- Lets a parent correct a toy car that pulls to one side. It shifts the middle position of the steering's centring spring and then stays put.
- Datum: pivot hole on the upper face of the floor; y back, z up, in mm.
- Floor: 1.5 thick, pivot hole 2.5 for a 2.2 tapping screw from below. A slot 8 ahead, 4.7 wide and 3.0 long, gives access from underneath.
- Spring: upright axis 25 behind. Two 0.5 wire legs run forward to 7.5 behind the pivot, 2.4 apart, at z 1.4 and 3.5. The coil begins at z 1.1.
- The legs must turn by at least 4 degrees either way about the spring's axis. They press with up to 14 N mm.
- The steering's own peg swings between the same legs, 15.5 behind the pivot.
- The ground is 9.5 below the floor's underside.
- One per car, 100,000 a year.

The legs have to be moved from outside without opening the car, so a lever lies on the floor with one peg up and one peg down.

The upper peg stands 9.5 mm behind the pivot, between the legs and clear of the steering's own peg. It tapers to 2.3 mm at its tip, but is 2.4 mm thick where the wires bear on it, to fill the 2.4 mm gap without slack. Turning the lever 8 degrees moves it 1.3 mm. At 15.5 mm from the spring's axis that is 4.9 degrees.

The lower peg passes through the slot and stands 1.5 mm below the floor, enough for a fingertip but well off the ground.

The legs push with 14 / 15.5 = 0.9 N, or 9 N mm about the pivot. Friction under the tightened screw holds that, and the parent slackens it half a turn to adjust. A boss 4.6 mm across gives the screw its thread.

The arm is only 1.1 mm thick and so stays level with the underside of the coil. One acetal moulding does it all.

CAD program (CadQuery, mm):

```python
"""Trim lever. The origin is on the ground below the pivot; the floor's upper face is at z = 11."""

import math
import cadquery as cq

DRAFT = 1
RIB_DRAFT = 0.5
SCREW_D = 2.2
SCREW_PILOT = 1.7
SCREW_DEEP = 5.8
BOSS_D = 4.6
FLOOR_Z = (9.5, 11)
SECTOR_Z = 14.9
TRIM_PEG = 9.5
TRIM_TAB = 8
TRIM_ARM_Z = 12.1
CENTRING_PEG = 2.4


def taper(height, draft=DRAFT):
    return abs(height) * math.tan(math.radians(draft))


def post(spot, d, root, tip, draft=DRAFT):
    """A round boss or core pin, d across at its tip."""
    return cq.Workplane(obj=cq.Solid.makeCone(
        d / 2 + taper(tip - root, draft), d / 2, abs(tip - root),
        cq.Vector(spot[0], spot[1], root), cq.Vector(0, 0, math.copysign(1, tip - root)),
    ))


floor = FLOOR_Z[1]

arm = (
    cq.Workplane("XY", origin=(0, (TRIM_PEG - TRIM_TAB) / 2, floor))
    .placeSketch(cq.Sketch().rect(3.6, TRIM_PEG + TRIM_TAB + 3.6).vertices().fillet(1.5))
    .extrude(TRIM_ARM_Z - floor, taper=DRAFT)
)

# The hole for a tapping screw, with its lead-in.
pilot = (
    cq.Workplane("XZ", origin=(0, 0, floor))
    .polyline([
        (0, 0),
        (SCREW_D / 2 + 0.1, 0),
        (SCREW_PILOT / 2 + taper(SCREW_DEEP, 0.3), 0.4),
        (SCREW_PILOT / 2 - taper(SCREW_DEEP, 0.3), SCREW_DEEP),
        (0, SCREW_DEEP),
    ])
    .close()
    .revolve(360, (0, 0), (0, 1))
)

lever = (
    arm
    .union(post((0, 0), BOSS_D, floor, floor + SCREW_DEEP + 1))
    .union(post((0, TRIM_PEG), CENTRING_PEG - 0.08, TRIM_ARM_Z, SECTOR_Z + 2, RIB_DRAFT))
    .union(post((0, -TRIM_TAB), CENTRING_PEG - 0.05, floor, FLOOR_Z[0] - 1.5))
    .cut(pilot)
)

result = lever
```
